- A fence upright at a gate's closing side, which also carries the gate's lock and a signal lamp.
- All heights are from the floor.
- Foot: it stands on an 8 mm plate.
- Top: a push-in plug for walls of 1 to 2.5 mm closes it at 2,345 mm.
- Bought band clamps for a 50 x 50 mm post hold the mesh panel and the gate's stop at any height.
- Lock, on the front face: two M5 screws, one above the other, 70 mm apart about 1,035 mm.
- Lamp bracket, on the same face: two M5 screws, 30 mm apart about 2,235 mm.
- Load: a person pulls with 300 N at 1,100 mm.
- The screws must hold after repeated removal.
- Indoors; 4 a year.

The clamps fix the outside at 50 x 50 mm, which leaves the wall to choose. I use S235 box section with a 2.5 mm wall, the thickest the plug accepts. The pull of 300 N acts 1,092 mm above the foot plate and makes 328 N m. With a modulus of about 6,780 mm³ the stress is 48 MPa, even with no help from the panel.

The length is 2,337 mm, from the foot plate to the plug's seat. Both ends are sawn square.

A 2.5 mm wall would hold only three turns of an M5 thread, too few for a lock that is taken off for service. The four fixings are therefore plain 7 mm holes for steel rivet nuts. They go through the front wall only, at 992, 1,062, 2,212 and 2,242 mm from the post's lower end, and the other three faces stay whole. The post is welded to its foot and coated before the nuts are set.

The part in build123d (millimetres):

```python
"""Lock post, upright on z = 0, which is the top of its foot plate, 8 above the floor; its front faces -y."""

from collections import namedtuple
from build123d import *

RivetNut = namedtuple("RivetNut", "hole head head_h neck depth thread")  # as set
RIVET_NUTS = {5: RivetNut(7, 7.9, 0.6, 5.6, 9.8, 5.5), 8: RivetNut(11, 16, 1.5, 9, 15.4, 8)}
POST = (50, 50, 2.5)
POST_H = 2350
POST_FOOT = (140, 80, 8)
PLUG_HEAD = 5
POST_L = POST_H - PLUG_HEAD - POST_FOOT[2]
LOCK_Z = 1035
LOCK_SCREWS = 70
LAMP_Z = 2235
LAMP_SCREWS = 30
X, Y, Z = Vector(1, 0, 0), Vector(0, 1, 0), Vector(0, 0, 1)


def at(x=0, y=0, z=0, out=Z, along=None):
    """A place whose z points along out; where out is level, its y points up."""
    along = along or (X if abs(out.Z) > 0.99 else Z.cross(out))
    return Plane((x, y, z), x_dir=along, z_dir=out).location


def wall_holes(face, z, spacing=0, section=POST, foot=POST_FOOT[2], d=RIVET_NUTS[5].hole):
    """Holes one above the other in one wall of an upright tube, about the height z."""
    spot = face * (section[0] / 2)
    return [(at(spot.X, spot.Y, z - foot + offset, face), d, section[2]) for offset in {-spacing / 2, spacing / 2}]


section = POST
length = POST_L
holes = wall_holes(-Y, LAMP_Z, LAMP_SCREWS) + wall_holes(-Y, LOCK_Z, LOCK_SCREWS)
mitres = (0, 0)

w, h, wall = section
start, end = (Z.rotate(Axis.Y, -angle) for angle in mitres)
with BuildPart() as tube:
    with BuildSketch(Plane.XY.offset(-w)):
        RectangleRounded(w, h, 2 * wall)
        RectangleRounded(w - 2 * wall, h - 2 * wall, wall, mode=Mode.SUBTRACT)
    extrude(amount=length + 2 * w)
    split(bisect_by=Plane((0, 0, 0), z_dir=start), keep=Keep.TOP)
    split(bisect_by=Plane((0, 0, length), z_dir=end), keep=Keep.BOTTOM)
    for place, d, depth in holes:
        with Locations(place):
            Hole(d / 2, depth)

result = tube.part
```
